Behind the die of a press brake, this beam carries two sliding stop fingers and is driven back and forth at 150 mm/s, with side plates 1050 mm to either side of its middle. It stands on two posts 520 mm to each side, whose 84 mm heads bolt up from below with M8 screws 66 mm apart along the beam; saddles straddle its 100 mm width and 50 mm height, each clamped by a 10 mm T-nut (head 15 wide, 6 thick) in the rear face, 25 mm below the top; and each end takes a cover on two M6 screws at mid-width, 12 and 38 mm below the top. A finger may stand up to 942 mm from the middle and be pushed rearward with the drive's rated 1800 N, the shop is dusty, and 300 beams are needed a year.

The saddles need one constant section with a T-slot over the whole length, which extrusion gives directly. In 6063 aluminium the 1900 mm beam weighs about 16.5 kg, against 26 if solid, and the drive has to start and stop that mass.

- Two hollows leave a solid web 28 mm wide in the middle. The posts' M8 threads, 20 mm deep, and the covers' M6 threads are all tapped into it.
- Outer walls are 7 to 9 mm, and 6 mm of metal remains behind the T-slot.
- The slot is 10.2 mm wide, and 16 inside, for the T-nut.
- The 100 mm width lies in the direction of the sheet's push. At the outermost finger, 1800 N x 422 mm gives about 15 N/mm², and each 100 N moves that finger by 0.05 mm.
- The ends lie 97 mm short of the side plates after the covers.

Two shallow flutes run along the top.

CAD program (build123d, mm):

```python
"""Gauge beam. An extrusion with a T-slot behind and two flutes on top; its origin is the middle of its top."""

import math
from build123d import *

SIDES = (-1, 1)  # right, left
G14, G12, G1 = 13.16, 20.96, 33.25  # pipe threads
UNIT_X = 575
POST_IN = 55
BEAM_L = 1900
BEAM_W = 100
BEAM_H = 50
BEAM_CAP_HOLES = [(0, -12), (0, -38)]
POST_CIRCLE = 66
METRIC = {3: (0.5, 3.4, 5.5, 6.5, 5.5, 2, 2.4), 4: (0.7, 4.5, 7, 8, 7, 2.8, 3.2), 5: (0.8, 5.5, 8.5, 10, 8, 3.5, 4.7), 6: (1, 6.6, 10, 11, 10, 4, 5.2),
          8: (1.25, 9, 13, 15, 13, 5.3, 6.8), 10: (1.5, 11, 16, 18, 16, 6.4, 8.4), 12: (1.75, 13.5, 18, 20, 18, 7.5, 10.8),
          16: (2, 17.5, 24, 26, 24, 10, 14.8), 20: (2.5, 22, 30, 33, 30, 12.5, 18), 24: (3, 26, 36, 40, 36, 15, 21.5)}
PITCH, CLEAR, CAP_HEAD, COUNTERBORE, FLATS, HEX_HEAD, NUT_HEIGHT = ({d: row[k] for d, row in METRIC.items()} for k in range(7))
CAVITY_10 = 22.23
PITCH |= {G14: 1.337, G12: 1.814, G1: 2.309, CAVITY_10: 1.814}
CUT = Mode.SUBTRACT
WAY = {"x": (1, 0, 0), "y": (0, 1, 0), "z": (0, 0, 1), "-x": (-1, 0, 0), "-y": (0, -1, 0), "-z": (0, 0, -1)}
CENTRE = [(0, 0)]


def across(axis, where):
    return {"x": Plane.YZ.offset(where), "y": Plane.XZ.offset(-where), "z": Plane.XY.offset(where)}[axis]


def circle_of(count, d, start=45):
    return [(d / 2 * math.cos(a), d / 2 * math.sin(a)) for a in (math.radians(start + 360 * k / count) for k in range(count))]


def outline(corners):
    """A sketch through corners (u, v) or (u, v, radius)."""
    if sum(a[0] * b[1] - b[0] * a[1] for a, b in zip(corners, [*corners[1:], corners[0]])) < 0:
        corners = corners[::-1]
    with BuildSketch() as sketch:
        Polygon(*[c[:2] for c in corners], align=None)
        for u, v, radius in (c for c in corners if len(c) == 3 and c[2]):
            fillet(sketch.vertices().sort_by_distance((u, v, 0))[0], radius)
    return sketch.sketch


def oblong(u0, u1, v0, v1, radius=0):
    return outline([(u0, v0, radius), (u1, v0, radius), (u1, v1, radius), (u0, v1, radius)])


def prism(axis, section, start, end, mode=Mode.ADD):
    section = outline(section) if isinstance(section, list) else section
    extrude(across(axis, min(start, end)) * section, abs(end - start), dir=WAY[axis], mode=mode)


def boss(axis, d, start, end, places=CENTRE, mode=Mode.ADD):
    with BuildSketch() as rounds:
        with Locations(*places):
            Circle(d / 2)
    prism(axis, rounds.sketch, start, end, mode)


def bore(axis, d, start, end, places=CENTRE):
    boss(axis, d, start, end, places, CUT)


def tapped(axis, d, face, depth, places=CENTRE):
    """Blind threads; the core hole runs three pitches on. depth has the sign of the way in."""
    bore(axis, d, face, face + depth, places)
    bore(axis, round(d - PITCH[d], 1), face, face + depth + math.copysign(3 * PITCH[d], depth), places)


w = BEAM_W / 2
with BuildPart() as beam:
    prism("x", oblong(-w, w, -BEAM_H, 0, 2), -BEAM_L / 2, BEAM_L / 2)
    for section in (oblong(14, w - 7, 7 - BEAM_H, -9, 3), oblong(18 - w, -14, 7 - BEAM_H, -9, 3), oblong(-w, 5 - w, -30.1, -19.9), oblong(4.5 - w, 12 - w, -33, -17, 1),
                    oblong(-24, -18, -2, 0), oblong(18, 24, -2, 0)):
        prism("x", section, -BEAM_L / 2, BEAM_L / 2, CUT)
    tapped("z", 8, -BEAM_H, 20, [(s * (UNIT_X - POST_IN) + x, y) for s in SIDES for x, y in circle_of(2, POST_CIRCLE, 0)])
    for s in SIDES:
        tapped("x", 6, s * BEAM_L / 2, -s * 16, BEAM_CAP_HOLES)

result = beam.part
```
